Give a small boxing robot a head. It holds nothing and doesn't move, but it shows a class which way the robot faces, and it gets hit.

Measured from the midpoint of the shoulder axis, x forward, y left, z up:
- The chest's roof is flat at z = 21, with M2 threads at x = -4 and 18, y = ±24.8.
- A radio board stands upright behind the head, from x = -20 to -16.7, y = -25.5 to -10.5, up to z = 31. Its antenna needs at least 5 mm to any metal.
- When the robot stands on its forearms, head down, the floor slopes from z = 71 above x = 0 to z = 59 above x = 28, and the head must not touch it.
- The screws must be reachable from above.
- Falls and punches, indoors.
- 500 a year, without dedicated moulds or press dies.

A hat section needs no second part: two feet on the roof, two sides and a top, folded from 1.2 mm 5052-H32 after laser cutting. From the front edge of the top a face folds down and leans 5 mm forward, with a slot of 24 by 4 mm as a visor. That is enough to tell front from back across a room.

I keep it low. The top is at z = 39.5, only 18.5 mm above the roof, so it clears the floor by about 18 mm in the forearm stand and offers little lever to a punch. The rear edge is at x = -9.5, which leaves 7 mm to the radio.

The feet reach out to y = ±28, beyond the sides at ±20, so a screwdriver comes straight down on all four screws. Four bends lie between the left and right holes, and their errors add up. I therefore have these holes drilled in a jig after folding.

The model, in OpenSCAD:

```openscad
// Head.

$fn = 96;

T = 1.2;  // sheet thickness
BEND_R = 1.2;  // inside
BEND = T + BEND_R;  // from an outer face to the start of its bend
M2_CLEAR = 2.2;
CHEST_TOP = 21;
HEAD_X = [-9.5, 26];
HEAD_HALF = 20;
HEAD_TOP = 39.5;
HEAD_FOOT = 28;
HEAD_SCREWS = [for (x = [-4, 18], y = [-24.8, 24.8]) [x, y]];
eps = 0.01;

foot = CHEST_TOP + T / 2;
side = HEAD_HALF - T / 2;
top = HEAD_TOP - T / 2;
face = HEAD_X[1] + 2.5;
half = HEAD_HALF - BEND - 0.6;

function heading(a, b) = atan2(b[1] - a[1], b[0] - a[0]);
function left(angle) = [-sin(angle), cos(angle)];

// The arc round one bend, on the left (k = 1) or right (k = -1) of the strip.
function bend(a, p, b, k) =
    let (
        before = heading(a, p),
        after = heading(p, b),
        n = left(before),
        m = left(after),
        turn = atan2(n[0] * m[1] - n[1] * m[0], n * m),
        radius = sign(turn) * (BEND_R + T / 2),
        centre = p + (n + m) * (radius / (1 + n * m)),
        steps = $fn / 4
    )
    [for (i = [0 : steps]) centre + left(before + turn * i / steps) * (k * T / 2 - radius)];

function edge(path, k) =
    let (last = len(path) - 1)
    concat(
        [path[0] + left(heading(path[0], path[1])) * (k * T / 2)],
        [for (i = [1 : last - 1]) each bend(path[i - 1], path[i], path[i + 1], k)],
        [path[last] + left(heading(path[last - 1], path[last])) * (k * T / 2)]
    );

// The section of a strip that is bent at each inner point of its middle line.
module folded(path) {
    l = edge(path, 1);
    polygon(concat(edge(path, -1), [for (i = [len(l) - 1 : -1 : 0]) l[i]]));
}

module holes(points, d = M2_CLEAR) {
    for (p = points) translate(p) circle(d = d);
}

module slot(length, width) {
    hull()
        for (s = [-1, 1])
            translate([s * (length - width) / 2, 0]) circle(d = width);
}

difference() {
    union() {
        translate([HEAD_X[0], 0, 0])
            rotate([90, 0, 90])
                linear_extrude(HEAD_X[1] - HEAD_X[0])
                    folded([[-HEAD_FOOT, foot], [-side, foot], [-side, top],
                            [side, top], [side, foot], [HEAD_FOOT, foot]]);

        // the face
        translate([0, half, 0])
            rotate([90, 0, 0])
                linear_extrude(2 * half)
                    folded([[HEAD_X[1] - eps, top], [face, top], [face + 5, CHEST_TOP + 1]]);
    }

    // visor
    translate([face, 0, top])
        rotate([0, -atan2(5, top - CHEST_TOP - 1), 0])
            rotate([90, 0, 90])
                linear_extrude(2 * T, center = true)
                    translate([0, -8]) slot(24, 4);

    translate([0, 0, CHEST_TOP - eps])
        linear_extrude(T + 2 * eps)
            holes(HEAD_SCREWS);
}
```
